An oil-filled transformer tank needs the upper half of its left side closed. Sizes in mm, from the opening's lower front corner.
- The opening is 4,190 long and 1,310 high, between the wall below, two end walls and a rim on top.
- A box stiffener bears on the outside from 245 to 625 up; the next one ends 245 below the opening.
- Seven radiator valves sit 1,020 up, the first 385 along, then every 570. Their necks have an 80.9 bore and a foot 110 across, and may land 6 off centre. Each pulls outward with up to 4.5 kN.
- Lifting lugs stand between stiffener and rim, 670 and 3,520 along, and either may pull up with 441 kN. Arrester arms join under the rim at 950 and 3,240.
- Filling puts full vacuum inside, 0.1 N/mm².
- Outdoors, -20 to 40 C; oil to 100 C.
- 60 a year.

This plate has to hold full vacuum and let oil through to seven radiators.

It is one flat piece of 18 mm S355, laser-cut with its ports and welded in on all sides. The longest stretch without support is the 685 mm between stiffener and rim. Taken as clamped at the stiffener and simply supported at the rim, it bears 0.1 x 685² / 8 / (18² / 6) = 109 N/mm². The rest of the steel's strength is for the bending that the plate shares with the stiffener welded to it. The valves' pull acts against the vacuum.

A lug shears the plate along both sides of its seam: 441,000 / (2 x 685 x 18) = 18 N/mm².

The ports are 76 mm, a little less than the valves' bore. A valve that lands 6 mm off still has 55 - 38 - 6 = 11 mm of wall under its foot.

CAD program (CadQuery, mm):

```python
"""Left upper wall.

y = 0 is the tank's front end, 250 in front of the opening; z = 0 is the opening's lower edge, x = 0 the wall's outside.
"""

import cadquery as cq

TANK_L = 4690
WALL = 18
MID_Y = TANK_L / 2
SEAM = 250
RIM_Z = 3770
STIFF_ZS = (1155, 2025, 2895)
WALL_SEAM_Z = sum(STIFF_ZS[1:]) / 2  # the long walls are two plates each, butt-welded in the open between two stiffeners
RADIATOR_Z, RADIATOR_H, RADIATOR_PITCH = 780, 2700, 570
LEFT_YS = [MID_Y + k * RADIATOR_PITCH for k in range(-3, 4)]
WALL_PORT = 76  # a radiator's two valves are set on the wall in one jig, and may lie 6 off their ports

low = WALL_SEAM_Z
high = RIM_Z

ports = [(y, RADIATOR_Z + up - low) for y in LEFT_YS for up in (0, RADIATOR_H) if low < RADIATOR_Z + up < high]

result = (
    cq.Workplane("YZ")
    .moveTo(MID_Y, (high - low) / 2)
    .rect(TANK_L - 2 * SEAM, high - low)
    .pushPoints(ports)
    .circle(WALL_PORT / 2)
    .extrude(WALL)
)
```
